- Front end of a 2.4 N m servo motor (7.2 N m peak), joining it to a gear unit. 500 a year.
- Datum: the gear unit's mounting face, z positive into the motor; x, y from the shaft.
- Gear unit: 95 mm recess, 3.5 mm deep; 44 mm socket from z = −6 to −15, to be sealed; M6 threads on a 118 mm circle at 45°; 5 mm guide pins, 30 mm long, at (−29, 48) and (29, −48).
- Shaft: bearing 17 × 40 × 12 from z = −3 to 9, fixed axially; seal 15 × 30 × 7 from −13.5 to −6.5.
- Stator: 96 mm outside, from z = 7. Its windings reach z = 2.8 and lie between 68 and 86 mm diameter.
- Rotor: from z = 7, with a 48.5 mm recess, 10 mm deep.
- Housing: starts at z = 14.5; M5 threads at (48, −29) and its quarter turns; 4.2 mm hole at (48, 29) for a 4 mm pin pressed into this part; joint sealed.
- Outline within 115 mm square. Case up to 85 °C.

Rotor and stator have to share a centre, so the 40 mm bearing seat and a 96.03 mm bore for the stator are cut in one set-up. The stack itself then centres the housing.

Between them an 88 mm well takes the windings and leaves a 4.5 mm floor. The bearing's boss is 47 mm across: it reaches into the rotor's recess with 0.75 mm to spare and keeps 2.25 mm of wall behind the circlip groove.

On the gear side a 94.97 mm pilot locates the motor. A 43.9 mm nose holds the shaft seal and an O-ring. Guide holes of 5.05 mm open to 7.5 mm, so the pins find them.

The housing screws enter from the gear side, in open notches 6.5 mm deep, so their heads clear the mounting face.

I mill it from 6061: light, a good heat path, and no die to pay off over 500 pieces a year. It is black anodised.

The model, in build123d:

```python
"""Motor flange."""

import math
from build123d import *

LEAD_IN = 0.5  # chamfer on pilots and seats
PILOT_PLAY = 0.03  # comes off the pilot, H7/g6, and is added to the stator's bore
CLEARANCE = {2: 2.4, 3: 3.4, 4: 4.5, 5: 5.5, 6: 6.6, 8: 9}
GROOVE_W = 2.1
GROOVE_H = 1.15
PIN_GRIP = 0.02  # the hole that keeps a pin is reamed this much under
SOCKET_D = 44
MOTOR_PILOT_D = 95
MOTOR_PILOT_L = 3
GUIDE_D = 5
GUIDE_PLAY = 0.05
GUIDE_MOUTH = 7.5
FRAME = 107
FLANGE_CORNER = 12
EAR_Z = 10.5
FLANGE_Z = 14.5
LUG_SIDE, BARREL, LUG_R, VALLEY_R = 35, 40, 5.5, 1.5  # the recess along each corner
FLANGE_SCREW = 6
FLANGE_PCD = 118
TIE_SCREW = 5
TIE_OUT = 48
TIE_SIDE = 29
NOTCH_W, NOTCH_Z = 12, 6.5
CLOCK_D = 4
FRONT_CLOCK_AT = (TIE_OUT, TIE_SIDE)
STATOR_D = 96
STACK_Z = 7
STATOR_PILOT_D, STATOR_PILOT_Z = STATOR_D + PILOT_PLAY, STACK_Z - 1  # the stack stands out of the housing, and centres it in this bore of the flange
FLANGE_SEAL_D = 101
NOSE_Z, NOSE_PLAY, NOSE_GROOVE_Z = -14, 0.1, -12
WELL_D, WELL_Z, FRONT_BOSS_D = 88, 1.5, 47
SHAFT_SEAL_OD = 30
SHAFT_SEAL_Z = -6.5
SEAL_STOP_D, SEAL_STOP_T, RELIEF_D = 27, 1, 34
FRONT_OD = 40
FRONT_W = 12
FRONT_Z = -3
BORE_CLIP_D = 42.5
BORE_CLIP_SLOT = 1.85


def polar(radius, count, start=0):
    turns = [math.radians(start + 360 * k / count) for k in range(count)]
    return [(radius * math.cos(a), radius * math.sin(a)) for a in turns]


FLANGE_SCREWS = polar(FLANGE_PCD / 2, 4, 45)
TIE_SCREWS = [(TIE_OUT, -TIE_SIDE), (TIE_SIDE, TIE_OUT), (-TIE_OUT, TIE_SIDE), (-TIE_SIDE, -TIE_OUT)]
GUIDES = [(-TIE_SIDE, TIE_OUT), (TIE_SIDE, -TIE_OUT)]
CENTRE = [(0, 0)]


def outline(outside, inside=None):
    """The corners (diameter, station) round a turned section, with its chamfers worked in; without inside it is solid."""
    corners = [*outside, *(inside or [(0, outside[0][1]), (0, outside[-1][1])])[::-1]]
    points = []
    for before, (d, z, *size), after in zip(corners[-1:] + corners, corners, corners[1:] + corners[:1]):
        for other in (before, after) if size else ():
            part = size[0] / math.hypot((other[0] - d) / 2, other[1] - z)
            points.append((d + (other[0] - d) * part, z + (other[1] - z) * part))
        if not size:
            points.append((d, z))
    return points


def section(outside, inside=None):
    with BuildSketch(Plane.XZ) as half:
        with BuildLine():
            Polyline(*[(d / 2, z) for d, z in outline(outside, inside)], close=True)
        make_face()
    return half.sketch


def rounds(places, d, z0, z1, mode=Mode.ADD):
    with Locations(*[(x, y, (z0 + z1) / 2) for x, y in places]):
        Cylinder(d / 2, abs(z1 - z0), mode=mode)


def holes(places, d, z0, z1):
    rounds(places, d, z0, z1, Mode.SUBTRACT)


def rims(part, *circles):
    """The round edges about the shaft's axis, each given as (diameter, station)."""
    return [e for e in part.edges().filter_by(GeomType.CIRCLE) if any(abs(2 * e.radius - d) < 0.005 and (e.arc_center - Vector(0, 0, z)).length < 0.005 for d, z in circles)]


def ring_section(inner, outer, z0, z1):
    return section([(outer, z0), (outer, z1)], [(inner, z0), (inner, z1)])


def motor_outline():
    """The motor's square, with a recess along each corner for the flange screws."""
    with BuildSketch() as square:
        Rectangle(FRAME, FRAME)
        with PolarLocations(0, 4):
            Polygon((LUG_SIDE, FRAME), (LUG_SIDE, BARREL), (BARREL, LUG_SIDE), (FRAME, LUG_SIDE), (FRAME, FRAME), align=None, mode=Mode.SUBTRACT)
        fillet([v for v in square.vertices() if max(abs(v.X), abs(v.Y)) < BARREL + 1], VALLEY_R)
        fillet([v for v in square.vertices() if max(abs(v.X), abs(v.Y)) > FRAME / 2 - 1], LUG_R)
    return square.sketch


def cut_square(width, height, corner):
    with BuildSketch() as square:
        Rectangle(width, height)
        chamfer(square.vertices(), corner)
    return square.sketch


def lifted(sketch, z):
    return sketch.moved(Location((0, 0, z)))


def flange_notches():
    with BuildSketch() as notches:
        with PolarLocations(0, 4):
            with Locations((TIE_OUT + NOTCH_W, -TIE_SIDE)):
                SlotCenterToCenter(2 * NOTCH_W, NOTCH_W)
    return notches.sketch


pilot, nose = MOTOR_PILOT_D - PILOT_PLAY, SOCKET_D - NOSE_PLAY
clip_z = FRONT_Z + FRONT_W
with BuildPart() as flange:
    extrude(cut_square(FRAME, FRAME, FLANGE_CORNER), EAR_Z)
    extrude(lifted(motor_outline(), EAR_Z), FLANGE_Z - EAR_Z)
    rounds(CENTRE, pilot, -MOTOR_PILOT_L, 0)
    rounds(CENTRE, nose, NOSE_Z, 0)
    revolve(ring_section(FRONT_BOSS_D, STATOR_PILOT_D, STATOR_PILOT_Z, FLANGE_Z), Axis.Z, mode=Mode.SUBTRACT)
    revolve(ring_section(FRONT_BOSS_D, WELL_D, WELL_Z, STATOR_PILOT_Z), Axis.Z, mode=Mode.SUBTRACT)  # room for the end windings
    holes(CENTRE, SEAL_STOP_D, NOSE_Z, FLANGE_Z)
    holes(CENTRE, SHAFT_SEAL_OD, NOSE_Z, SHAFT_SEAL_Z)
    holes(CENTRE, RELIEF_D, SHAFT_SEAL_Z + SEAL_STOP_T, FLANGE_Z)
    holes(CENTRE, FRONT_OD, FRONT_Z, FLANGE_Z)
    holes(CENTRE, BORE_CLIP_D, clip_z, clip_z + BORE_CLIP_SLOT)
    chamfer(rims(flange, (pilot, -MOTOR_PILOT_L), (nose, NOSE_Z), (SHAFT_SEAL_OD, NOSE_Z), (FRONT_OD, FLANGE_Z), (STATOR_PILOT_D, FLANGE_Z)), LEAD_IN)
    revolve(ring_section(SOCKET_D - 2 * GROOVE_H, SOCKET_D, NOSE_GROOVE_Z, NOSE_GROOVE_Z + GROOVE_W), Axis.Z, mode=Mode.SUBTRACT)
    revolve(ring_section(FLANGE_SEAL_D - GROOVE_W, FLANGE_SEAL_D + GROOVE_W, FLANGE_Z - GROOVE_H, FLANGE_Z), Axis.Z, mode=Mode.SUBTRACT)
    extrude(flange_notches(), NOTCH_Z, mode=Mode.SUBTRACT)
    holes(TIE_SCREWS, CLEARANCE[TIE_SCREW], 0, FLANGE_Z)
    holes(FLANGE_SCREWS, CLEARANCE[FLANGE_SCREW], 0, EAR_Z)
    holes([FRONT_CLOCK_AT], CLOCK_D - PIN_GRIP, 0, FLANGE_Z)
    holes(GUIDES, GUIDE_D + GUIDE_PLAY, 0, FLANGE_Z)
    funnel = (GUIDE_MOUTH - GUIDE_D) / 2
    with Locations(*[(x, y, funnel / 2) for x, y in GUIDES]):
        Cone(GUIDE_MOUTH / 2, GUIDE_D / 2, funnel, mode=Mode.SUBTRACT)

result = flange.part
```
